One ear of an aluminium fork needs a closure that keeps grease in and dirt out, and stops the joint's pin endways. The ear's flat face is round, 26 mm across. In its middle is a 12 mm bore, chamfered 0.3 mm at its mouth, in which a needle bearing and the flat end of an 8 mm pin both lie 0.5 mm below the face. Four M2.5 threads, 6.3 mm deep, stand on a 17 mm circle. An adjuster at the pin's other end brings the pin against this part, which then takes about 30 N of side thrust while the pin slowly turns on it. The face is on the machine's outside and gets wiped down, so no screw may stand out of it. We build 240 a year.

It is a disc turned from 303 stainless bar, which gives the steel pin a harder face to rub on than aluminium would.

A pilot of 11.8 mm drops into the ear's bore and centres the cap. It is 0.45 mm high, so it stops 0.05 mm short of the bearing and forms the pin's end stop.

The flush outside sets the other sizes. M2.5 heads are 4.5 mm across and 2.5 mm high, and sink fully into counterbores of 5 mm by 2.5 mm. With 2.5 mm of metal under them, the cap is 5 mm thick. The counterbores reach out to a 22 mm circle, so a 25 mm diameter leaves a 1.5 mm rim and still lies inside the ear's edge. An 8 mm screw then has 5.5 mm in the thread. The cap has no holes to pull it off by. A pair of 2 mm through holes on a 14 mm circle would reach in to a 12 mm circle, while the bore's chamfered mouth is 12.6 mm across. Each would open 0.3 mm into the mouth, and let grease out and dirt in. The pilot sits loosely in the bore, so the cap lifts off by its rim without them.

CAD program (FreeCAD, mm):

```python
"""Lower cap."""

import math

import FreeCAD as App
import Part
from FreeCAD import Vector

CLEAR = {2.5: 2.9, 3: 3.4, 4: 4.5, 5: 5.5, 8: 9}  # ISO 273 medium
NEEDLE_BEARING_OD = 12  # outside diameter, once pressed in
CAP_PCD = 17
CAP_PILOT = 0.45
LOWER_CAP_T = 5
LOWER_CAP_D = 25


def polar(r, angle):
    return r * math.cos(math.radians(angle)), r * math.sin(math.radians(angle))


def around(d, count, start=0):
    return [polar(d / 2, start + 360 * k / count) for k in range(count)]


def section(outline):
    """A face in the XZ plane from a closed outline of (diameter, z)."""
    points = [Vector(d / 2, 0, z) for d, z in outline]
    return Part.Face(Part.makePolygon(points + points[:1]))


def drilled(points, z, d, depth):
    """A hole down from each point at height z."""
    return [Part.makeCylinder(d / 2, depth, Vector(x, y, z - depth)) for x, y in points]


CAP_HOLES = around(CAP_PCD, 4)


def cap_outline(d, t):
    pilot_d = NEEDLE_BEARING_OD - 0.2
    chamfer = 0.4
    return [
        (0, -CAP_PILOT),
        (pilot_d, -CAP_PILOT),
        (pilot_d, 0),
        (d, 0),
        (d, t - chamfer),
        (d - 2 * chamfer, t),
        (0, t),
    ]


CAP_SUNK_D, CAP_SUNK = 5, 2.5
d = LOWER_CAP_D
t = LOWER_CAP_T

part = section(cap_outline(d, t)).revolve(Vector(0, 0, 0), Vector(0, 0, 1), 360)
part = part.cut(drilled(CAP_HOLES, t, CLEAR[2.5], t))
part = part.cut(drilled(CAP_HOLES, t, CAP_SUNK_D, CAP_SUNK))

result = part.removeSplitter()
Part.show(result)
```
